A welding robot stands on a pedestal made of a foot plate, a column and a top plate; this brief is for the column. Measured from the floor, the foot plate's upper face is at 20 mm and the top plate's underside at 576 mm. Both plates are steel, 490 and 300 mm square, and centred on the robot's vertical axis. The top plate has through holes for four M16 screws on a 260 mm square and for two 12 mm dowels at x = 95, y = ±135 mm; 10 mm round each must stay free. In its hardest move the robot puts 2.7 kN m of bending and 720 N m of twist on the column, in any direction and many times a day. The top may tilt by 0.2 mrad at most. The shop is dusty, with weld spatter. Yearly need: 2,000.

Stiffness decides this part, not strength. The load comes from any side and includes twist, so I want a closed section as wide as the top plate's holes allow.

A 220 mm square tube with 8 mm walls has a second moment of about 50 million mm⁴. With the full 2.7 kN m over its 556 mm length, it tilts by 2.7 × 10⁶ × 556 / (210,000 × 50 × 10⁶) = 0.14 mrad. A 160 mm tube with the same wall would tilt by about 0.38 mrad and fail. The bending stress is 8 MPa at most, when the load comes across the corners. The nearest dowel hole is 19 mm from the tube's face, which leaves room for a weld.

It is stock S235 tube, which welds readily to both plates, so the only work is two square saw cuts, 556 mm apart. Paint follows after welding, when the seams can be covered too.

The part in FreeCAD (millimetres):

```python
"""Column, upright. z = 0 is the foot plate's upper face, 20 mm above the floor."""

import FreeCAD as App
import Part
from FreeCAD import Vector

PEDESTAL_H = 600
COLUMN_W = 220
COLUMN_WALL = 8
COLUMN_R = 10
TOP_T = 25
FOOT_T = 20  # a stiff foot spares the weld at the column's corners
TOP_SKIM = 1
COLUMN_H = PEDESTAL_H + TOP_SKIM - FOOT_T - TOP_T


def rounded_bar(width, radius, height):
    """Square bar centred on the z axis, its upright edges rounded."""
    bar = Part.makeBox(width, width, height, Vector(-width / 2, -width / 2, 0))
    upright = [e for e in bar.Edges if abs(e.CenterOfMass.z - height / 2) < 0.001]
    return bar.makeFillet(radius, upright)


outside = rounded_bar(COLUMN_W, COLUMN_R, COLUMN_H)
inside = rounded_bar(COLUMN_W - 2 * COLUMN_WALL, COLUMN_R - COLUMN_WALL, COLUMN_H)
column = outside.cut(inside)

result = column
Part.show(result)
```
